We need the beam that carries one belt of a pallet conveyor and brings the belt back inside itself. Heights are below the belt's top face.

It fills 1951 mm between a drive head and a return end. Each is held by two M6 screws on the centre line, at 30 and 58 mm, with an 8 mm locating sleeve that enters the beam by 5.5 mm.

A plastic belt guide in three pieces, a long one between two of 78 mm, rests on top at 4 mm. Its two legs stand 30.6 mm apart over their outsides, with barbs that hook under a 2 mm lip. Spring pins, 3 mm, fix it 18 mm left or right of centre: the end pieces at 39.4 and 1911.6 mm from the head, the long one at 1822.2 and 1852.2 mm, so that its other end is free to grow. The returning belt, 25 mm wide, runs between 20.2 and 22.4 mm.

Cross members, legs and brackets use M8 T-bolts for 10 mm slots: at both sides, centred at 44 mm, and underneath. Legs stand up to 1 m apart; 32 kg between them may cause 1 mm of sag. Dry hall; 1,000 a year.

Guide, returning belt and slots run the full length, so one extrusion in 6063-T6 can hold them all. It is sawn, drilled, tapped and anodised.

The section is 45 mm wide and runs from 4 to 80 mm below the belt. On top, two lips leave a 31 mm mouth for the guide's legs. The chamber below has its floor at 23.5 mm, 1.1 mm under the returning belt at its ends; at mid-length the belt sags and may brush it.

Two 5 mm cores run the full length at the screw heights. Only their ends are tapped M6, 23 mm deep, and reamed 6 mm deep for the sleeves.

The three slots are 10.2 mm wide between 4 mm lips, and 20 mm wide inside, so a hammer head can turn a quarter and bear.

The skins are 2 mm. The side skins alone give about 145,000 mm⁴, so 314 N at the middle of 1 m sags 314 × 1000³ / (48 × 70,000 × 145,000) = 0.64 mm. Pin holes are drilled on both sides of the centre line, so the guide's low edge may face either way.

The model, in CadQuery:

```python
"""Long rail."""

import math
import cadquery as cq

LONG = 2125
SLEEVE_L = 8
SLEEVE_SEAT = 8
SLEEVE_SHORT = 2.5                                   # of it lie in the drive head or return end, the rest in the rail
LONG_SEAT = SLEEVE_L - SLEEVE_SHORT + 0.5
LEAD_IN = 0.3
HEAD_L = 144
CORE_Z = (-30, -58)             # the rail's two screw cores
RAIL_W, RAIL_TOP, RAIL_BOTTOM, RAIL_WALL = 45, -4, -80, 2
SLOT_Z = sum(CORE_Z) / 2
SLOT_W, SLOT_LIP, SLOT_ROOM, SLOT_DEPTH = 10.2, 4, 20, 12.5
MOUTH, CHAMBER_FLOOR = 15.5, -23.5                   # return chamber
CORE_D, CORE_TAP = 5, 23
GUIDE_END_L = 78
GUIDE_SEAM = 0.4                # a guide end grows so much each way with heat and damp
GUIDE_FROM = GUIDE_END_L + 2 * GUIDE_SEAM            # rail's end to the guide's anchored end
ANCHOR_D = 3
ANCHOR_Y = 18
ANCHOR_AT = (20, 50)                                 # from that end of the guide
RETURN_L = 30
SIDES = (1, -1)


def tan(degrees):
    return math.tan(math.radians(degrees))


def rail_length(section):
    return section - HEAD_L - RETURN_L


def from_anchor(section, x):
    """A place along the rail. A short guide is anchored at its head, a long one at its return end."""
    return rail_length(section) - x if section == LONG else x


def guide_ends(section):
    """Their middles, along the rail."""
    return [GUIDE_SEAM + GUIDE_END_L / 2, rail_length(section) - GUIDE_SEAM - GUIDE_END_L / 2]


def anchors(section):
    """Along the rail: a pin for each guide end, and two for the guide."""
    return [*guide_ends(section), *(from_anchor(section, GUIDE_FROM + x) for x in ANCHOR_AT)]


def both_sides(half):
    """A symmetric outline from its right half."""
    return [*half, *((-u, v) for u, v in reversed(half) if u)]


def bar(points, length, radius):
    """A bar along the rail with the outline through the points, with rounded corners."""
    return cq.Workplane("YZ").polyline(points).close().extrude(length).edges("|X").fillet(radius)


def reamed_seat(d, depth, point=True):
    """A reamed hole below Z = 0 with a lead-in; it ends in the drill's point, or flat."""
    profile = [(0, 0), (d / 2 + LEAD_IN, 0), (d / 2, -LEAD_IN), (d / 2, -depth), (0, -depth - point * d / 2 * tan(31))]
    return cq.Workplane("XZ").polyline(profile).close().revolve(360, (0, 0, 0), (0, 1, 0))


def t_slot(depth):
    """A 10 mm slot that opens at v = 0 and reaches to v = depth."""
    return both_sides([(SLOT_W / 2 + 1, -1), (SLOT_W / 2 + 1, 0.8), (SLOT_W / 2, 0.8), (SLOT_W / 2, SLOT_LIP), (SLOT_ROOM / 2, SLOT_LIP),
                       (SLOT_ROOM / 2, SLOT_LIP + 5.2), (6, depth)])


def rail_profile(length):
    """Return chamber on top, two screw cores, a slot in each side and one below."""
    half, skin = RAIL_W / 2, RAIL_W / 2 - RAIL_WALL
    chamber = both_sides([(MOUTH, 0), (MOUTH, RAIL_TOP - RAIL_WALL), (skin, RAIL_TOP - RAIL_WALL), (skin, CHAMBER_FLOOR)])
    upper = [(5.5, -25.5), (skin, -25.5), (skin, -32), (12.4, -32), (8.8, -36), (5.5, -33)]
    lower = [(5.5, -55), (8.8, -52), (12.4, -56), (skin, -56), (skin, -78), (12, -78), (12, -70), (7, -65.5), (2.5, -65.5), (2.5, -62.9), (5.5, -60.9)]
    middle = both_sides([(3, -35.5), (8, -39.5), (8, -48.5), (3, -52.5)])
    rail = (
        cq.Workplane("YZ")
        .center(0, (RAIL_TOP + RAIL_BOTTOM) / 2)
        .rect(RAIL_W, RAIL_TOP - RAIL_BOTTOM)
        .extrude(length)
        .edges("|X")
        .fillet(1.5)
        .cut(bar(chamber, length, 0.6))
    )
    for y, z, across in ((half, SLOT_Z, (0, 0, 1)), (-half, SLOT_Z, (0, 0, -1)), (0, RAIL_BOTTOM, (0, 1, 0))):
        plane = cq.Plane(origin=(0, y, z), xDir=across, normal=(1, 0, 0))
        rail = rail.cut(cq.Workplane(plane).polyline(t_slot(SLOT_DEPTH)).close().extrude(length))
    for void in (upper, lower):
        for side in SIDES:
            rail = rail.cut(bar([(side * y, z) for y, z in void], length, 1))
    cores = cq.Workplane("YZ").pushPoints([(0, z) for z in CORE_Z]).circle(CORE_D / 2).extrude(length)
    return rail.cut(bar(middle, length, 1)).cut(cores)


section = LONG

length = rail_length(section)
piece = rail_profile(length)

tap = cq.Workplane("XY").circle(3).extrude(-CORE_TAP)    # M6
screw_hole = tap.union(reamed_seat(SLEEVE_SEAT, LONG_SEAT)).val()
for x, way in ((0, -1), (length, 1)):
    for z in CORE_Z:
        end = cq.Plane(origin=(x, 0, z), xDir=(0, 1, 0), normal=(way, 0, 0))
        piece = piece.cut(cq.Workplane(obj=screw_hole.moved(end.location)))

pins = (
    cq.Workplane("XY", origin=(0, 0, RAIL_TOP))
    .pushPoints([(x, side * ANCHOR_Y) for x in anchors(section) for side in SIDES])
    .circle(ANCHOR_D / 2)
    .extrude(-(RAIL_WALL + 1))
)

result = piece.cut(pins)
```
